On the flat top of a servo motor, this cap covers the live power connection, keeps hose water out and holds the cable against pull, push and twist. From the midpoint between its two M3 screws, 18 mm apart, a plug 10.7 mm wide stands 4.2 mm high at 10.5 mm to the rear, an earth screw sits 7.7 mm to the rear and 8.4 mm aside, and a 6.2 mm cable runs forward 6 mm above the surface, with a crimped hexagon, 7.6 mm across flats and 5 long, centred 2.1 mm ahead. A 1 mm rubber gasket lies underneath, with an upright grommet 11.6 mm wide round the cable, from 6.7 to 10.5 mm ahead; the cap may be 15 mm high and 34 mm wide and reach 16 mm to the rear, and 20,000 are made a year.

The cap insulates live parts, so it is moulded in flame-retardant PA6-GF30, with outer walls of about 1.8 mm and a height of 13.3 mm.

Two round stops at the screws stand on the motor and hold the foot 0.8 mm above it. The 1 mm gasket is thus squeezed by 20% however hard the screws are turned.

The front arch is 11.3 mm wide at its foot and narrows upward by 3° a side. It wedges the 11.6 mm grommet tighter as the cap goes down, so water finds no gap beside the cable.

Inside, a nest drops over the hexagon with at most 0.1 mm of play at each end and 0.15 mm at each side. Its 6.4 mm slot passes the cable but not the 7.6 mm hexagon, which stops pull and push; the flats stop twist.

The screws sit in pockets open to the sides, with walls that keep them outside the sealed room. Their threaded holes go right through the motor's wall, so the screws must be fitted with thread lock, which seals them.

The model, in FreeCAD:

```python
"""Power cap."""

import math
import FreeCAD as App
import Part
from FreeCAD import Vector

M3_CLEAR = 3.4
LEAD_IN = 0.5
MOULD_DRAFT = 1
SHUT_DRAFT = 3  # of a notch's edges, where the mould's halves shut on each other
COVER_BORE_DRAFT = 0.6
CAP_PITCH = 18
CAP_FRONT, CAP_REAR, CAP_TOP_REAR = -10, 14.5, 7.5
CAP_W, CAP_TOP_W, CAP_FOOT, CAP_KNEE, CAP_H, CAP_REAR_R, CAP_EDGE_R = 26.4, 19.6, 0.8, 4.4, 13.3, 3, 0.4
CAP_POCKET_W, CAP_POCKET_Z = 6.5, 5.5
CAP_WALL, CAP_POCKET_WALL = 1.8, 1.5
CAP_SEAT_D, CAP_SEAT_Z, CAP_STOP_D = 5.9, 4.8, 5.6  # seats of the screws' heads, and stops that set the gasket's squeeze
GROMMET_W = 11.6
GROMMET_SQUEEZE = 0.25
POWER_Z = 6
DOORWAY_W = 11.3  # at the foot of the cap's arch, which the grommet hides
POWER_FERRULE_AF, POWER_FERRULE_L, FERRULE_Y = 7.6, 5, -2.1  # a hexagon; the place of its middle
NEST_W, NEST_FRONT, NEST_REAR, NEST_TIP, NEST_PLAY, NEST_SLOT = 11, 1.8, 1.2, 2.5, 0.1, 6.4  # holds the hexagon against pull, push and twist


def tan(degrees):
    return math.tan(math.radians(degrees))


def turned(point, degrees):
    c, s = math.cos(math.radians(degrees)), math.sin(math.radians(degrees))
    return point[0] * c - point[1] * s, point[0] * s + point[1] * c


CAP_SCREWS = [(-CAP_PITCH / 2, 0), (CAP_PITCH / 2, 0)]


def outline(points):
    """A closed polygon."""
    corners = [Vector(*p) for p in points]
    return Part.Face(Part.makePolygon(corners + corners[:1]))


def arch(width, centre, foot, y):
    """An upright U upside down: round about the height centre, its legs down to foot."""
    r = width / 2
    legs = Part.makePolygon([Vector(-r, y, centre), Vector(-r, y, foot), Vector(r, y, foot), Vector(r, y, centre)])
    crown = Part.Arc(Vector(r, y, centre), Vector(0, y, centre + r), Vector(-r, y, centre)).toShape()
    return Part.Face(Part.Wire(legs.Edges + [crown]))


def cap_form(wall):
    """The cap's outside, or with a wall the room in it."""
    lean = tan(MOULD_DRAFT)
    side, top = CAP_W / 2 - wall, CAP_H - wall
    slope = (CAP_W - CAP_TOP_W) / 2 / (CAP_H - CAP_KNEE)
    half = [(side, CAP_FOOT), (side - (CAP_KNEE - CAP_FOOT) * lean, CAP_KNEE), (side - (top - CAP_KNEE) * slope, top)]
    bevel = CAP_TOP_REAR + CAP_H - wall * math.sqrt(2)  # y + z on the rear slope
    rear = CAP_REAR - wall
    knee = (rear - (bevel - rear) * lean, bevel - rear)
    profile = [(CAP_FRONT + wall, CAP_FOOT), (rear, CAP_FOOT), knee, (bevel - top, top), (CAP_FRONT + wall + top * lean, top)]
    along = outline([(-CAP_W, y, z) for y, z in profile]).extrude(Vector(2 * CAP_W, 0, 0))
    along = along.makeFillet(CAP_REAR_R - wall, [e for e in along.Edges
                                                 if (e.CenterOfMass - Vector(0, *knee)).Length < 0.01])
    section = half + [(-x, z) for x, z in half[::-1]]
    across = outline([(x, -CAP_W, z) for x, z in section]).extrude(Vector(0, 2 * CAP_W, 0))
    form = along.common(across).removeSplitter()
    if not wall:
        edges = []
        for e in form.Edges:
            c = e.CenterOfMass
            if (c.z > CAP_FOOT + 0.1 and abs(c.z - CAP_KNEE) > 0.01
                    and not (abs(c.x) < 0.01 and c.z < top - 0.01)):
                edges.append(e)
        form = form.makeFillet(CAP_EDGE_R, edges)
    return form


def cap_pockets(width, z):
    """A U round each cap screw, open to the side."""
    x, r = CAP_PITCH / 2, width / 2
    wide = r + CAP_H * tan(MOULD_DRAFT)
    end = Part.makeCone(r, wide, CAP_H, Vector(x, 0, z), Vector(0, 0, 1), 180)
    end = end.rotated(Vector(x, 0, z), Vector(0, 0, 1), 90)
    legs = outline([(x, -r, z), (x, r, z), (x, wide, z + CAP_H), (x, -wide, z + CAP_H)]).extrude(Vector(CAP_W, 0, 0))
    pocket = end.fuse(legs).removeSplitter()
    return pocket.fuse(pocket.rotated(Vector(0, 0, 0), Vector(0, 0, 1), 180))


def nest_block(width, front, rear, growth):
    """A block from the nest's tip to the cap's top, where each side stands out by growth."""
    wires = []
    for z, d in ((NEST_TIP, 0), (CAP_H, growth)):
        x, y1, y2 = width / 2 + d, front - d, rear + d
        wires.append(outline([(-x, y1, z), (x, y1, z), (x, y2, z), (-x, y2, z)]).OuterWire)
    return Part.makeLoft(wires, True, True)


def cap_room():
    """The room under the cap, less the walls round the screws' pockets and, between them, the nest astride the ferrule"""
    form, long = cap_form(CAP_WALL), POWER_FERRULE_L + 2 * NEST_PLAY
    front, rear = FERRULE_Y - long / 2, FERRULE_Y + long / 2
    growth = (CAP_H - NEST_TIP) * tan(COVER_BORE_DRAFT)
    nest = nest_block(NEST_W, front - NEST_FRONT, rear + NEST_REAR, growth)
    nest = nest.cut(nest_block(POWER_FERRULE_AF + 3 * NEST_PLAY, front, rear, -growth))
    nest = nest.cut(arch(NEST_SLOT, POWER_Z, 0, -CAP_W).extrude(Vector(0, 2 * CAP_W, 0)))
    room = form.cut(nest)
    return room.cut(cap_pockets(CAP_POCKET_W + 2 * CAP_POCKET_WALL, CAP_FOOT)).removeSplitter()


def cap_doorway():
    """The arch in the front wall; its legs lean, and wedge the grommet as the cap goes down."""
    foot, crown = DOORWAY_W / 2, POWER_Z + GROMMET_W / 2 - GROMMET_SQUEEZE
    r = (foot - (crown - CAP_FOOT) * tan(SHUT_DRAFT)) / tan(45 - SHUT_DRAFT / 2)  # tangent to both legs
    x, rise = turned((r, 0), SHUT_DRAFT)
    knee = crown - r + rise
    y = CAP_FRONT
    legs = Part.makePolygon([Vector(-x, y, knee), Vector(-foot, y, CAP_FOOT), Vector(foot, y, CAP_FOOT), Vector(x, y, knee)])
    top = Part.Arc(Vector(x, y, knee), Vector(0, y, crown), Vector(-x, y, knee)).toShape()
    return Part.Face(Part.Wire(legs.Edges + [top])).extrude(Vector(0, CAP_WALL + LEAD_IN, 0))


form, room, doorway = cap_form(0), cap_room(), cap_doorway()
cap = form.cut(room).cut(doorway)
cap = cap.cut(cap_pockets(CAP_POCKET_W, CAP_POCKET_Z))
for x, y in CAP_SCREWS:  # stops that stand on the housing
    cap = cap.fuse(Part.makeCylinder(CAP_STOP_D / 2, CAP_FOOT, Vector(x, y, 0)))
cap = cap.removeSplitter()
for x, y in CAP_SCREWS:
    cap = cap.cut(Part.makeCylinder(M3_CLEAR / 2, CAP_POCKET_Z, Vector(x, y, 0)))
    cap = cap.cut(Part.makeCylinder(CAP_SEAT_D / 2, CAP_POCKET_Z - CAP_SEAT_Z, Vector(x, y, CAP_SEAT_Z)))

result = cap.removeSplitter()
Part.show(result)
```
